- One person lifts one end of a 30 kg barbecue by this part and rolls it on two wheels at the other end.
- It stands on two vertical legs, 410 mm between centres, whose outer faces are flush.
- On each leg sits a flat steel ring, 38 mm across and 2 mm thick, to which the part is welded. A tapped boss, 12 mm across and 8 mm long, stands on the ring and must fit inside the part's end.
- Steady lift is about 125 N at the grip; allow three times that for kerbs.
- The firebox wall lies 30 mm behind the leg faces and gets hot. A gloved hand must fit between.
- Used and stored outdoors, gripped directly.
- 20,000 a year.

I use one bent tube, because its open ends take the bosses and the bar between serves either hand. It is stainless 304, 22 mm across with a 1 mm wall, polished after the rings are welded on. There is no paint to wear off under the hand.

One bad load is 375 N in the middle of the 410 mm bar. Taken as simply supported, that gives 375 × 410 / 4 = 38,400 N·mm. The tube's section modulus is 331 mm³, so the stress is 116 MPa. Near one end of the bar, the same load could bend that stand-off by 375 × 110 = 41,300 N·mm, or 125 MPa. The proof stress is about 210.

The bar's centreline stands 110 mm from the tube ends. With the 2 mm rings that leaves 101 mm between leg face and tube, enough for a glove, and 131 mm to the firebox wall. Both bends have a 44 mm centreline radius, two diameters, so the thin wall bends over a mandrel without buckling. Straight ends 66 mm long remain for clamping and welding.

CAD program (FreeCAD, mm):

```python
"""Push handle. Origin midway between the tube ends, 2 mm out from the leg faces; +z points level, away from the legs."""

import math

import FreeCAD as App
import Part
from FreeCAD import Vector

LEG_X = 205
PUSH = (22, 2 * LEG_X, 110, 44)
HANDLE_WALL = 1


def handle_path(span, reach, bend):
    """The centre line of a bent rod or tube."""
    x = span / 2
    k = bend * (1 - math.sqrt(0.5))
    a = Vector(-x, 0, 0)
    b = Vector(-x, 0, reach - bend)
    c = Vector(-x + bend, 0, reach)
    d = Vector(x - bend, 0, reach)
    e = Vector(x, 0, reach - bend)
    f = Vector(x, 0, 0)
    return Part.Wire([
        Part.LineSegment(a, b).toShape(),
        Part.Arc(b, Vector(-x + k, 0, reach - k), c).toShape(),
        Part.LineSegment(c, d).toShape(),
        Part.Arc(d, Vector(x - k, 0, reach - k), e).toShape(),
        Part.LineSegment(e, f).toShape(),
    ])


def sweep_circle(path, radius):
    """A solid round bar along the path."""
    profile = Part.Wire(Part.makeCircle(radius, Vector(-LEG_X, 0, 0)))
    return path.makePipeShell([profile], True, False)


path = handle_path(*PUSH[1:])
d = PUSH[0]
wall = HANDLE_WALL

rod = sweep_circle(path, d / 2).cut(sweep_circle(path, d / 2 - wall))

result = rod
Part.show(result)
```
